An optical encoder on the back of a servo motor needs a closed, dust-tight cover that also carries the feedback lead's outlet. Depth z runs rearward from the cover's seat.

- Seat: a round spigot 69.97 mm across and 4 mm long, with an O-ring. M3 threads lie at (±35.2, ±21) mm from the axis.
- Encoder: up to 67 mm across, reaching z = 14.4.
- Feedback plug: 11.2 x 3.4 mm, goes in from the top at x = 0, z = 8.15.
- Outlet: 28.4 mm wide, lies on a flat 40 mm above the axis, from z = -2.7 to 16.3. Its two M2.5 screws sit at x = ±10.6, z = 12.5, and reach 4 mm into the cover.
- Room: 80 mm square, and 30 mm deep.
- Load: a 26 N tug on the lead.
- Housing to IP65.
- Quantity: 12,000 a year.

The cover is a cup, so it is die-cast in A380 and drawn straight off its core: 2° of draft inside, 1° outside. It is 20 mm deep with a 2.5 mm end wall, which leaves about 3 mm behind the encoder.

Only the faces that seal or locate are machined, besides the screw holes and the plug's window, which lies across the draw. The mouth is bored to 70 mm for 4.5 mm, with a chamfer that leads the O-ring in. The pad on top is milled flat at 40 mm; it is at least 34 mm wide under the outlet, so the gasket lies wholly on metal. A 15 x 5 mm window lets the plug through.

The M2.5 holes are drilled 5.6 mm deep and end inside the pad's thick corners. They stay blind, so no screw opens a leak. Two ears, 5 mm thick, carry the M3 screws outside the O-ring.

The model, in CadQuery:

```python
"""Encoder cover. z = 0 is its seat, and y points up.

Sizes that end in _AT are depths behind the motor's mounting face, which lies 89 mm in front of the seat.
"""

import math
import cadquery as cq

FLANGE = 80
HALF = FLANGE / 2
BOLT_CIRCLE = 90
BOLT_XY = BOLT_CIRCLE / 2 * math.cos(math.radians(45))
EDGE = 0.3
RELIEF_R, LOBE_R = 6, 3.5
ARM = BOLT_XY - RELIEF_R
COVER_AT = 89
END_AT = 109
COVER_L = END_AT - COVER_AT
ROUND_D, PAD_W = 75.4, 36
EAR_T, COVER_WALL, COVER_EDGE_R = 5, 2.5, 1.5
DRAFT = 1
CORE_DRAFT = 2
COVER_BORE, COVER_ROOM_D = 70, 69.2
SPIGOT_L = 4
COVER_HOLES = [(sx * 35.2, sy * 21) for sx in (1, -1) for sy in (1, -1)]
METRIC = {2.5: (0.45, 2.05, 2.9), 3: (0.5, 2.5, 3.4), 4: (0.7, 3.3, 4.5)}
OUTLET_TAPPED = (4.8, 5.6)
STUB_END_AT = 96.5
DISC_T = 1
DISC_AT = STUB_END_AT + 1
SENSOR, DISC_GAP = (5, 5, 0.9), 0.5
ENCODER_BOARD_AT = DISC_AT + DISC_T + DISC_GAP + SENSOR[2]
ENCODER_PAIR = dict(socket=(14, 5.5, 5.6))
FEEDBACK_WAY_AT = ENCODER_BOARD_AT - ENCODER_PAIR["socket"][1] / 2
FEEDBACK_WAY = (15, 5)
OUTLET_SCREW_X = 10.6
FEEDBACK_SCREW_AT = 101.5


def slope(angle):
    return math.tan(math.radians(angle))


def half_section(points):
    """A closed outline of (radius, z) to revolve about z."""
    return cq.Workplane("XZ").polyline(points).close()


def drilled(d, depth):
    """Half section of a blind hole, with the drill's point."""
    return [(d / 2, -depth), (0, -depth - d / 2 / slope(59))]


def tapped_hole(size, depths, origin):
    """A tapped hole that runs down along -y from origin."""
    thread, depth = depths
    core = METRIC[size][1]
    points = [(0, 0), (size / 2, 0), (size / 2, -thread), (core / 2, -thread), *drilled(core, depth)]
    return cq.Workplane("XY", origin=origin).polyline(points).close().revolve(360, (0, 0), (0, 1))


def round_outline(pad_top=HALF):
    """The round rear of the motor, with the pad for the feedback outlet."""
    x, corner = PAD_W / 2, 2
    y = math.sqrt((ROUND_D / 2) ** 2 - x**2)
    return (
        cq.Workplane("XY")
        .moveTo(x, y)
        .lineTo(x, pad_top - corner)
        .tangentArcPoint((x - corner, pad_top), relative=False)
        .lineTo(-x + corner, pad_top)
        .tangentArcPoint((-x, pad_top - corner), relative=False)
        .lineTo(-x, y)
        .threePointArc((0, -ROUND_D / 2), (x, y))
        .close()
    )


def cover_shell():
    """The encoder cover as cast: a drafted cup with two ears, and metal to mill off its pad, 0.7 mm at the seat and half that at the rear."""
    floor = COVER_L - COVER_WALL
    cup = round_outline(HALF + 0.7).extrude(COVER_L, taper=DRAFT).faces(">Z").edges().fillet(COVER_EDGE_R)
    ear_outline = cq.Sketch().rect(FLANGE, 2 * ARM).vertices().fillet(LOBE_R)
    ears = cq.Workplane("XY").placeSketch(ear_outline).extrude(EAR_T, taper=DRAFT)
    room = [(0, -1), (COVER_ROOM_D / 2, -1), (COVER_ROOM_D / 2 - (floor + 1) * slope(CORE_DRAFT), floor), (0, floor)]
    core = half_section(room).revolve(360, (0, 0), (0, 1)).faces(">Z").edges().fillet(1.5)
    return cup.union(ears).cut(core)


r = COVER_BORE / 2
pad_stock = cq.Workplane("XY", origin=(0, HALF, 0)).box(FLANGE, 5, 3 * COVER_L, centered=(True, False, True))
spigot_bore = half_section(
    [(0, 0), (r + EDGE, 0), (r, 0.8), (r, SPIGOT_L + 0.5), (0, SPIGOT_L + 0.5)]
).revolve(360, (0, 0), (0, 1))
ear_holes = cq.Workplane("XY").pushPoints(COVER_HOLES).circle(METRIC[3][2] / 2).extrude(EAR_T)
feedback_way = (
    cq.Workplane("XZ", origin=(0, HALF, FEEDBACK_WAY_AT - COVER_AT))
    .slot2D(*FEEDBACK_WAY)
    .extrude(7.5)
)

cover = cover_shell().cut(pad_stock).cut(spigot_bore).cut(ear_holes).cut(feedback_way)
for side in (1, -1):
    cover = cover.cut(tapped_hole(2.5, OUTLET_TAPPED, (side * OUTLET_SCREW_X, HALF, FEEDBACK_SCREW_AT - COVER_AT)))

result = cover
```
